- Behind the free edge of a cabinet door, this part carries the foam seal and gives the latch something to pull on.
- Datum: the opening's edge on the wall's outer face. Depth runs inward, width into the opening.
- Wall: 1.2 thick, flat for 35 beside the opening; the opening is 460 high.
- Door: its lip, 10 wide, starts 1.5 into the opening and lies 24 deep when shut.
- Foam: 12 wide, 6 thick, 200 long about mid-height, to be squeezed to 4. The door's other three edges have none.
- Latch: axis 42 into the opening, 30 above mid-height. Its cam, 16 wide, reaches 40 from the axis and swings a quarter turn; when shut, its rubbing face is 29.6 deep. Before the foam is squeezed it lies 2 less deep.
- A tank passes through, so keep within 38 of the edge.
- Force: about 100 N from foam and cam.
- 300 a year.

The lip lies 24 deep and the foam ends 4 thick, so the foam's seat must be 28 deep. A Z-shaped strip gives that: a foot 23.5 wide for spot welds behind the wall, a web, and a leaf across the opening's edge.

In 1.5 mm DC01 the leaf's back is at 29.5, just free of the cam at 29.6.

Before the door is pulled in, the cam is 2 mm too shallow to pass behind the leaf. The leaf's last 9 mm therefore lean toward the door by 25 degrees, a ramp of 9 × tan 25° = 4.2 mm. The cam rides up it and draws the door onto the foam.

The strip is 200 long, as the foam is, so the web backs the leaf well beyond the cam on both sides. Above and below it, 130 of the opening's edge has no foam, so the foam cushions the door but does not seal the opening. The strip reaches 25.6 into the opening and lets the tank by. It is laser cut, folded and powder coated with the cabinet.

Hands pass the leaf with the tank, and square corners in 1.5 mm sheet could cut them. Its two free corners are therefore rounded to 5 mm in the laser cut, and the edges are deburred before folding.

CAD program (build123d, mm):

```python
"""Door stop. A Z strip behind the door's free edge: it carries the foam, and the cam rides up its ramp and hooks behind it."""

import math
from build123d import *

PANEL_T = 1.2
SKIRT_T = 1.5
BEND_R = 2
DOOR_DEEP = 24
UP = (0, 0, 1)


def tan(degrees):
    return math.tan(math.radians(degrees))


def beside(points, gap):
    """The line that runs at gap to the left of the points."""
    points = [Vector(p) for p in points]
    normals = [Vector(UP).cross((b - a).normalized()) for a, b in zip(points, points[1:])]
    return [p + (m + n) * (gap / (1 + m.dot(n))) for p, m, n in zip(points, [normals[0], *normals], [*normals, normals[-1]])]


def folded(points, t, plane, amount, r=BEND_R, both=False, mode=Mode.ADD):
    """A strip of sheet to the left of the points, bent at each of them with the inside radius r."""
    near, far = beside(points, 0), beside(points, t)
    with BuildSketch(plane) as section:
        Polygon(*near, *far[::-1], align=None)
        for k in range(1, len(near) - 1):
            turns_left = (near[k] - near[k - 1]).cross(near[k + 1] - near[k]).Z > 0
            inside, outside = (far[k], near[k]) if turns_left else (near[k], far[k])
            fillet(section.vertices().sort_by_distance(inside)[0], r)
            fillet(section.vertices().sort_by_distance(outside)[0], r + t)
    return extrude(section.sketch, amount, dir=plane.z_dir, both=both, mode=mode)


DOOR_STOP_L, SEAL_STRIP, STOP_RAMP, STOP_RAMP_ANGLE = 200, (12, 6), 9, 25
STOP_DEEP = DOOR_DEEP + SEAL_STRIP[1] * 2 / 3
STOP_CORNER_R = 5  # hands pass the leaf's free corners with the tank; all edges are deburred before folding

tip = (STOP_DEEP - STOP_RAMP * tan(STOP_RAMP_ANGLE), 16 + STOP_RAMP)
with BuildPart() as stop:
    folded([tip, (STOP_DEEP, 16), (STOP_DEEP, -5 - SKIRT_T), (PANEL_T, -5 - SKIRT_T), (PANEL_T, -30)], SKIRT_T, Plane.XY, DOOR_STOP_L / 2, both=True)
    fillet(stop.faces().sort_by(Axis.Y)[-1].edges().sort_by(SortBy.LENGTH)[:2], STOP_CORNER_R)

result = stop.part
```
